On a screen printing press the screen clamp must be set higher or lower on the end of its swinging arm. This part is the seat between the two. All heights are from the arm's axis, with the arm level.

- The arm, a steel tube 40 mm wide and 25 mm high, ends against the part's rear face.
- The clamp's flat back lies against the front face. Two M8 bolts, 80 mm apart, hold it, with nuts on 21 mm washers behind.
- The bolts must be able to move from 30 mm below the axis to 4 mm above it.
- For printing the bolts sit 18 mm below the axis or higher. Each then pulls forwards with up to 600 N when the screen is pressed down.
- Two spring tabs pass to the rear beside the part, 134 mm apart.
- The part must not reach lower than the platen's face, 45 mm below the axis.
- Make 8,000 a year.

Height is set by friction, so the part is a flat plate with two upright slots. They are 10 mm wide and run from 37 mm below the axis to 9 mm above, which gives an 8 mm bolt 38 mm of travel.

The plate is 108 mm wide, well inside the spring tabs, and leaves 9 mm outside each slot. It reaches from 18 mm above the axis to 44 mm below. The washers stay 9 mm clear of the arm's sides, which leaves room for the weld.

A bolt pulls 20 mm outside the arm's wall: 600 N x 20 mm = 12 N m. The arm holds only 25 mm of the plate's height. Counting no more than that, 4 mm plate bears 12,000 N mm / (25 x 4² / 6 mm³) = 180 MPa. S235 yields at 235 MPa, so it is enough, with a margin of 1.3.

Slots and outline are cut in a compound die, since the slots are wider than the plate is thick. The plate is welded on and powder-coated with the arm.

The model, in FreeCAD:

```python
"""Arm plate."""

import FreeCAD as App
import Part
from FreeCAD import Vector

PLATE = 4
SIDES = (-1, 1)
ARM_PLATE_W, ARM_PLATE_TOP, ARM_PLATE_BOTTOM = 108, 18, -44
LIFT_SLOT_W, LIFT_SLOT_TOP, LIFT_SLOT_BOTTOM = 10, 9, -37
CARRIAGE_X = 40


def oblong(width, low, high, radius):
    box = Part.makeBox(width, high - low, PLATE, Vector(-width / 2, low, 0))
    corners = [e for e in box.Edges if e.BoundBox.ZLength > PLATE / 2]
    return box.makeFillet(radius, corners)


plate = oblong(ARM_PLATE_W, ARM_PLATE_BOTTOM, ARM_PLATE_TOP, 3)
lift_slot = oblong(LIFT_SLOT_W, LIFT_SLOT_BOTTOM, LIFT_SLOT_TOP, 1)
for s in SIDES:
    plate = plate.cut(lift_slot.translated(Vector(s * CARRIAGE_X, 0, 0)))

result = plate
Part.show(result)
```
